Design the right-hand plate that joins a tracked mower's chassis to its track beam. Measure x forward from the middle axle, z from the floor, y from the centreline.

- The beam's top is at z 154, y 325 to 455. The track's inner edge is at y 315. A deck 576 wide rises between the plates.
- Cross members end at y 301; their outer faces are at x -299 and 400.
- The gearmotor's shaft is at x -222, z 258: nose 60 diameter, four M10 on a 90 square. Its body, inboard, reaches forward to x -160. Between it and this plate lies a 6 mm motor plate with the same holes, welded to this plate's inner face and to the rear cross member.
- Lift pivots at x 8 and 290, z 305, take 25 mm bushes, in line with a strip at y 275.
- A cover's M6 bolt at x -53 and a 10 mm lead hole at x -22 need a ledge at z 329, y 286.

The track pulls 1.26 kN at y 390, and a lift actuator pushes 1.5 kN on the ledge. It works outdoors; 600 a year.

Only 27 mm lies between deck and track. A 4 mm web at y 301 to 305 leaves 13 mm to the deck and 10 mm to the track.

One laser-cut blank of S355, in the cold-forming grade, is folded both ways with 4 mm inside radii. The top turns 30 mm inward as the ledge, which also stiffens the plate lengthwise. The foot turns outward to y 345 and laps the beam by 20 mm for welding.

The ledge starts at x -140, 20 mm ahead of the gearmotor. A 6 mm notch separates its bend from the web, which runs on at full height to the rear cross member.

The gearmotor gets a 60.5 mm hole and four of 11 mm. The track's pull, 87 mm outside the web's middle, bends it with 110 N m. Across the 79 mm of steel that the large hole leaves between x -299 and -160, the web alone would see about 520 N/mm², past the yield of S355. With the 6 mm motor plate it sees about 120, and the motor plate 180, even if the two bend separately. So the web must not carry the gearmotor without that plate. The two pivot seats are reamed to 25 H7 after welding, together with those in the inner strip, because heat would spoil their alignment. Each has a 0.5 mm lead-in for pressing the bush.

The model, in build123d:

```python
"""Right side plate."""

import functools
import math
from build123d import *

SIDES = (1, -1)  # left, right
BEND_R = {2: 1.5, 3: 3, 4: 4, 5: 8, 6: 8}  # inside bend radius by sheet thickness
CLEAR = {3: 3.4, 4: 4.5, 5: 5.5, 6: 6.6, 8: 9, 10: 11, 12: 13.5, 16: 16.5, 20: 21}  # holes for screws
PLATE = 4
RAIL_OUT, RAIL_IN, RAIL_TOP = 305, 275, 329
WEB_IN = RAIL_OUT - PLATE
FRONT, REAR = 400, -295  # front faces of the two cross members
RAIL_START, RAIL_LOW, STRIP_LOW = -140, 248, 278
SKIRT_X = (-230, 205, 240)  # the side plate's foot begins, ends, and its front edge
TAIL_LOW = 195  # the side plate's lower edge behind its foot
FOOT_OUT = 345
RAIL_HOLE_X, RAIL_HOLE = -22, 10
BEAM_TOP = 154
SPROCKET = (-222, 258)
GEARBOX_BOLTS = 90
NOSE_D = 60
PIVOT_Z, LEVER_X, CRANK_X = 305, 290, 8
BUSH_OD = 25
SEAT_LEAD_IN = 0.5
COVER_FOOT = (-53, 286)
BOX_FRONT = REAR - PLATE
CUT = Mode.SUBTRACT


def side(y):
    """Sketch plane (x, z) at y; a positive extrusion runs toward -y."""
    return Plane.XZ.offset(-y)


def across(x):
    """Sketch plane (y, z) at x; a positive extrusion runs forward."""
    return Plane.YZ.offset(x)


def level(z):
    return Plane.XY.offset(z)


def polar(r, angle, centre=(0, 0)):
    return centre[0] + r * math.cos(math.radians(angle)), centre[1] + r * math.sin(math.radians(angle))


def heading(a, b):
    return math.degrees(math.atan2(b[1] - a[1], b[0] - a[0]))


def square(pitch, pitch_v=None, centre=(0, 0)):
    return [(centre[0] + u * pitch / 2, centre[1] + v * (pitch_v or pitch) / 2) for u in SIDES for v in SIDES]


def outline(*corners):
    """A face through corners (u, v), or (u, v, radius) where the corner is rounded."""
    edges, stops = [], []
    for before, corner, after in zip(corners[-1:] + corners[:-1], corners, corners[1:] + corners[:1]):
        come, go = heading(before, corner), heading(corner, after)
        turn = (go - come + 180) % 360 - 180
        r = corner[2] if len(corner) > 2 else 0
        back = r * math.tan(math.radians(abs(turn) / 2))
        stops.append((polar(-back, come, corner), polar(back, go, corner)))
        if r:
            edges.append(Edge.make_tangent_arc(stops[-1][0], polar(1, come), stops[-1][1]))
    edges += [Edge.make_line(a[1], b[0]) for a, b in zip(stops, stops[1:] + stops[:1]) if math.dist(a[1], b[0]) > 1e-6]
    return Face(Wire(edges))


def folded(t, *points):
    """Section of a sheet t thick with its bends; points follow one face, and the metal lies to their left."""
    ways = [heading(a, b) for a, b in zip(points, points[1:])]
    near, far = [points[0]], [polar(t, ways[0] + 90, points[0])]
    for corner, come, go in zip(points[1:], ways, ways[1:]):
        turn = (go - come + 180) % 360 - 180
        near.append((*corner, BEND_R[t] + t * (turn > 0)))
        far.append((*polar(t / math.cos(math.radians(turn / 2)), come + turn / 2 + 90, corner), BEND_R[t] + t * (turn < 0)))
    return outline(*near, points[-1], polar(t, ways[-1] + 90, points[-1]), *far[::-1])


def turned(*corners):
    """A solid of revolution about z from its half section (radius, z)."""
    with BuildPart() as body:
        with BuildSketch(Plane.XZ):
            add(outline(*corners))
        revolve(axis=Axis.Z)
    return body.part


def prism(plane, amount, *faces):
    """An extrusion of faces from a plane, to add to a piece or take from it."""
    with BuildPart() as body:
        with BuildSketch(plane):
            add(faces)
        extrude(amount=amount)
    return body.part


def discs(d, *centres):
    return [Pos(*c) * Face(Wire.make_circle(d / 2)) for c in centres]


PIVOTS = [(LEVER_X, PIVOT_Z), (CRANK_X, PIVOT_Z)]


def gearbox_seat():
    return discs(NOSE_D + 0.5, SPROCKET) + discs(CLEAR[10], *square(GEARBOX_BOLTS, centre=SPROCKET))


def bush_seats(y, inward):
    """H7 for the pivot bushes, through a plate whose face is at y, with their lead-ins."""
    r = BUSH_OD / 2
    seat = turned((0, 0), (r + SEAT_LEAD_IN, 0), (r, SEAT_LEAD_IN), (r, PLATE), (0, PLATE))
    return [Plane((x, y, z), z_dir=(0, inward, 0)) * seat for x, z in PIVOTS]


@functools.cache
def make_left_side_plate():
    foot_back, foot_front, edge = SKIRT_X
    rise = BEAM_TOP + PLATE + BEND_R[PLATE] + 2
    with BuildPart() as plate:
        with BuildSketch(across(RAIL_START)):  # rail
            add(folded(PLATE, (RAIL_OUT, STRIP_LOW), (RAIL_OUT, RAIL_TOP), (RAIL_IN, RAIL_TOP)))
        extrude(amount=FRONT - RAIL_START)
        with BuildSketch(across(foot_back)):  # foot on the track beam
            add(folded(PLATE, (WEB_IN, rise + 10), (WEB_IN, BEAM_TOP), (FOOT_OUT, BEAM_TOP)))
        extrude(amount=foot_front - foot_back)
        with BuildSketch(side(RAIL_OUT)):  # web
            add(outline((foot_back, rise), (edge, rise, 6), (edge, RAIL_LOW - 20, 12), (FRONT, RAIL_LOW, 8), (FRONT, RAIL_TOP - 12), (RAIL_START, RAIL_TOP - 12, 0),
                        (RAIL_START - 6, RAIL_TOP - 12, 2), (RAIL_START - 6, RAIL_TOP, 2), (BOX_FRONT, RAIL_TOP, 3), (BOX_FRONT, TAIL_LOW, 8), (foot_back, TAIL_LOW, 10)))
            add(gearbox_seat(), mode=CUT)
        extrude(amount=PLATE)
        add(bush_seats(RAIL_OUT, -1), mode=CUT)
        add(prism(level(RAIL_TOP), -PLATE, *discs(CLEAR[6], COVER_FOOT), *discs(RAIL_HOLE, (RAIL_HOLE_X, COVER_FOOT[1]))), mode=CUT)  # the cover's bolt, and the actuator's lead
    return plate.part


part = make_left_side_plate()

with BuildPart() as mirrored:
    add(part)
    mirror(about=Plane.XZ, mode=Mode.REPLACE)

result = mirrored.part
```
